- Seals the lid of a robot cleaner's dust bin, so that air can't bypass the bin's inlet.
- The bin's rim is 138 × 58 mm outside, with 5 mm corners and a 2 mm wall.
- The lid's flat underside stands 1.4 mm above the rim when its two snap catches are shut.
- Over each catch, in the middle of the rim's short sides, a slot 16 mm long goes through the lid and reaches 1.4 mm in from the rim's outer edge.
- A spigot under the lid starts 2.2 mm inside the rim's outer edge, with a 0.8 mm fillet round its root.
- Nothing may stand out beyond the rim, because the bin slides into a close well.
- Up to 13 kPa of suction inside; dry dust; the lid is opened now and then for cleaning.
- 300,000 a year.

Two snap catches can't pull hard, so the seal must close under a light load. Soft closed-cell foam does that, where solid rubber would bow the lid between the catches.

I make it 2 mm thick. In the 1.4 mm gap it is squeezed by 0.6 mm, or 30%, which leaves travel for a rim that isn't quite flat. Its outside follows the rim, 138 × 58 mm with 5 mm corners. The frame is 2.2 mm wide: it covers the whole 2 mm wall and fits round the spigot, which locates it while it is stuck to the lid. Its inner edge beds on the fillet at the spigot's root, which squeezes it by up to 0.87 mm, or 44%, over the wall; soft foam takes that.

The weak spots are the lid's two slots. Nothing backs the foam's outer 1.4 mm there, so only the inner 0.6 mm of the wall seals. If the foam lifted by 0.1 mm along both slots, the leak would be 2 × 16 × 0.1 = 3.2 mm², or 0.6% of the bin's 60 × 9 mm inlet, so I accept them.

A flat frame of one thickness is cut from sheet on a steel-rule die, with no mould to pay for. One closed piece has no joints at the corners to leak.

The model, in build123d:

```python
"""Lid gasket."""

import math
from build123d import *

WALL = 2
DRAFT = 1
BIN_X = (-80, 58)
BIN_Y = (-67, -9)
GASKET_T = 2


def outline(*corners):
    """A polygon through (x, y) or (x, y, fillet radius)."""
    area = sum(a[0] * b[1] - b[0] * a[1] for a, b in zip(corners, corners[1:] + corners[:1]))
    with BuildSketch() as sketch:
        Polygon(*[c[:2] for c in (corners if area > 0 else corners[::-1])], align=None)
        for x, y, *radius in corners:
            if radius and radius[0]:
                fillet(sketch.vertices().sort_by_distance((x, y, 0))[0], radius[0])
    return sketch.sketch


def rect(x0, x1, y0, y1, r=0):
    return outline((x0, y0, r), (x1, y0, r), (x1, y1, r), (x0, y1, r))


def prism(sketch, start, end, taper=DRAFT, on=Plane.XY):
    """The sketch drawn from one height to another, narrowing on its way by the taper."""
    way, solids = Vector(0, 0, math.copysign(1, end - start)), []
    for face in sketch.faces():
        solid = Solid.extrude(face.moved(Pos(0, 0, start)), way * abs(end - start))
        if taper:
            sides = [f for f in solid.faces() if abs(f.normal_at().Z) < 0.5]
            solid = solid.draft(sides, Plane((0, 0, start), z_dir=way), taper)
        solids.append(solid.moved(on.location))
    return solids[0] if len(solids) == 1 else Compound(solids)


def pad(sketch, start, end, taper=DRAFT, on=Plane.XY):
    add(prism(sketch, start, end, taper, on))


def bin_outline(by=0):
    return rect(BIN_X[0] - by, BIN_X[1] + by, BIN_Y[0] - by, BIN_Y[1] + by, 5 + by)


with BuildPart() as frame:
    pad(bin_outline() - bin_outline(-WALL - 0.2), 0, GASKET_T, 0)

result = frame.part
```
